One shaft carries everything that turns in this servo motor. Stations are from the flange face, rearward positive; 20,000 a year.

- Output: 22 h6 from -55 to -8, key 8 x 7 x 36 from the tip, M6 thread 20 mm deep.
- Oil seal: 28 mm bore, from -4.5 to 0.5.
- Front bearing: 30 mm bore, 4.5 to 20.5, fitted from the front.
- Rotor core with its end rings: 32 mm bore, 22 to 78, fitted from the rear. The core, 24 to 76, has a 5 mm tongue 2.5 mm high; the rings' bores are plain.
- Rear bearing: 20 mm bore, 81 to 95.
- Brake hub: 17 mm bore, 95 to 107, key 5 x 5 x 10, held by a circlip.
- Dust seal: 12 mm bore, 119.3 to 124.3.
- Encoder hub: 1:10 cone, 9 mm at 125.5, drawn on by an M3 screw; it must sit without play.

Peak torque is 28.65 N m at the output and 13 N m at the brake. 490 N acts radially at -31.5.

Parts go on from both ends, so the diameters fall away from a single 37 mm collar at 20.5 to 22. The front bearing seats on one side of it and the rotor core on the other.

The shaft is turned from C45 bar. That steel hardens by induction under the oil seal's lip, and the seats are then ground between centres. Plain tapped holes would offer the centres only the edge of a thread, so both thread mouths have a 60° countersink, 8 mm across at the M6 and 5 mm at the M3. Each takes the first 1.7 mm of its thread. Stress is low: the 18 mm round under the output keyway sees 16 × 28.65 / (π × 0.018³) = 25 MPa, and the 14 mm round under the brake key 24 MPa.

The core's keyway floor lies at 13.3 mm radius, just above the 26 mm shoulder behind it, so the tongue slides in from the rear. Bearing seats are drawn 0.0065 mm over size, the middle of k5, and are ground to its limits, +0.002 to +0.011; a seat 0.012 over size would lie 0.001 above the top. The core seat is 0.04 over size and the hub seat 0.02. Both seal tracks have 25° lead-ins that spare the lips. The cone ends at 131.3 with the M3 thread in it.

The model, in CadQuery:

```python
"""Shaft."""

import math
import cadquery as cq

LEAD = 0.5  # lead-in chamfers
FRONT_BEARING, FRONT_BEARING_AT = (30, 62, 16), 4.5  # 6206, slides
REAR_BEARING, REAR_BEARING_AT = (20, 47, 14), 81  # 6204, fixed
SEAL = (28, 40, 5)
DUST_SEAL = (12, 22, 5)  # shuts the encoder off from the brake; its light lip has no spring, and points to the brake
LIP_LEAD_ANGLE, LIP_LEADS = 25, {SEAL[0]: 1.35, DUST_SEAL[0]: 1}  # DIN 3760 lead-ins of the two tracks
SHEET, SHEETS = 0.5, 104
STACK_FROM = 24
STACK_L = SHEET * SHEETS
STACK_TO = STACK_FROM + STACK_L
CORE_BORE, CORE_PRESS = 32, 0.04
CORE_KEY_W, CORE_KEY_DEEP = 5, 2.5
BALANCE_T = 2
SHAFT_D, SHAFT_L, SHAFT_USABLE = 22, 55, 47
KEY_W = 8
KEY_L = 36
KEYWAY_DEEP = 4
KEY_PRESS = 0.03
END_THREAD, END_THREAD_L = 6, 20
END_CENTRE_D, STUB_CENTRE_D = 8, 5  # countersinks in the two thread mouths, to grind the shaft between centres
COLLAR_D, SHOULDER_D = 37, 26
JOURNAL_PRESS = 0.0065  # the middle of k5, +0.002 to +0.011
TAIL_D, HUB_PRESS = 17, 0.02
STUB_D, STUB_TAPER = 9, 1 / 10  # the encoder's cone
CLIP_GROOVE_D = 16.2
CLIP_GROOVE_W = 1.1
HUB_KEY_W, HUB_KEY_L, HUB_KEY_DEEP = 5, 10, 3  # DIN 6885 A
BRAKE_FROM = REAR_BEARING_AT + REAR_BEARING[2]
HUB_L = 12
STUB_FROM = 125.5
STUB_TO = 131.3


def lean(length, angle):
    """What a wall of that length gives way at that draft."""
    return length * math.tan(math.radians(angle))


def turned(points):
    """A half section (radius, z), revolved about z."""
    return cq.Workplane("XZ").polyline(points).close().revolve(360, (0, 0, 0), (0, 1, 0))


def tapped_hole(d, pitch, length, centre, point=140):
    """A blind tapped hole from z = 0 down: the thread at its major diameter, the core three pitches further, and a 60 degree centre in its mouth."""
    r, core_r = d / 2, (d - pitch) / 2
    depth = length + 3 * pitch
    return turned([(0, 0), (centre / 2, 0), (r, -lean(centre / 2 - r, 60)), (r, -length),
                   (core_r, -length), (core_r, -depth), (0, -depth - lean(core_r, 90 - point / 2))])


RING_AT = STACK_FROM - BALANCE_T
CORE_END = STACK_TO + BALANCE_T
COLLAR_AT = FRONT_BEARING_AT + FRONT_BEARING[2]
CLIP_AT = BRAKE_FROM + HUB_L
TAIL_TO = CLIP_AT + 4
HUB_KEY_AT = BRAKE_FROM + HUB_L / 2
CORE_KEYWAY_W, CORE_KEYWAY_FLOOR = CORE_KEY_W + 0.1, CORE_BORE / 2 - CORE_KEY_DEEP - 0.2
STUB_THREAD_L = 10
SHAFT_LANDS = [(SHAFT_D - 0.006, SHAFT_USABLE - SHAFT_L), (SEAL[0], FRONT_BEARING_AT - 1.5), (FRONT_BEARING[0] + JOURNAL_PRESS, COLLAR_AT),
               (COLLAR_D, RING_AT), (CORE_BORE + CORE_PRESS, CORE_END + LEAD), (SHOULDER_D, REAR_BEARING_AT),
               (REAR_BEARING[0] + JOURNAL_PRESS, BRAKE_FROM - 0.2), (TAIL_D + HUB_PRESS, TAIL_TO), (DUST_SEAL[0], STUB_FROM)]
KEYWAYS = [(SHAFT_D / 2 - KEYWAY_DEEP, KEY_W - KEY_PRESS, -SHAFT_L - KEY_W, KEY_L - SHAFT_L),
           (CORE_KEYWAY_FLOOR, CORE_KEYWAY_W, STACK_FROM - CORE_KEY_W / 2 + 0.1, REAR_BEARING_AT + CORE_KEY_W),
           (TAIL_D / 2 - HUB_KEY_DEEP, HUB_KEY_W - KEY_PRESS, HUB_KEY_AT - HUB_KEY_L / 2, HUB_KEY_AT + HUB_KEY_L / 2)]


def stub_radius(z):
    return (STUB_D - STUB_TAPER * (z - STUB_FROM)) / 2


def shaft_outline():
    """(radius, z) from tip to tail; each land has its lead-in at the end that a part is pushed over."""
    points, start = [], -SHAFT_L
    for d, end in SHAFT_LANDS:
        r, edge = d / 2, LIP_LEADS.get(d, LEAD)
        run = lean(edge, 90 - LIP_LEAD_ANGLE) if d in LIP_LEADS else edge
        if end == COLLAR_AT:  # the front journal rises from the seal's track in one chamfer
            points += [(r, start + r - points[-1][0])]
        else:
            points += [(r - edge, start), (r, start + run)] if end < COLLAR_AT else [(r, start)]
        points += [(r, end - run), (r - edge, end)] if start >= RING_AT else [(r, end)]
        start = end
    edge = 0.3
    return [*points, *[(stub_radius(z), z) for z in (STUB_FROM, STUB_TO - edge)], (stub_radius(STUB_TO - edge) - edge, STUB_TO)]


shaft = turned([(0, -SHAFT_L), *shaft_outline(), (0, STUB_TO)])

clip_groove = (
    cq.Workplane("XY", origin=(0, 0, CLIP_AT))
    .circle(TAIL_D)
    .circle(CLIP_GROOVE_D / 2)
    .extrude(CLIP_GROOVE_W)
)
shaft = shaft.cut(clip_groove)

for floor, width, first, last in KEYWAYS:
    keyway = (
        cq.Workplane("XZ", origin=(0, floor, (first + last) / 2))
        .slot2D(last - first, width, 90)
        .extrude(-10)
    )
    shaft = shaft.cut(keyway)

end_hole = tapped_hole(END_THREAD, 1, END_THREAD_L, END_CENTRE_D)
shaft = shaft.cut(end_hole.rotate((0, 0, 0), (1, 0, 0), 180).translate((0, 0, -SHAFT_L)))
stub_hole = tapped_hole(3, 0.5, STUB_THREAD_L, STUB_CENTRE_D)
shaft = shaft.cut(stub_hole.translate((0, 0, STUB_TO)))

result = shaft
```
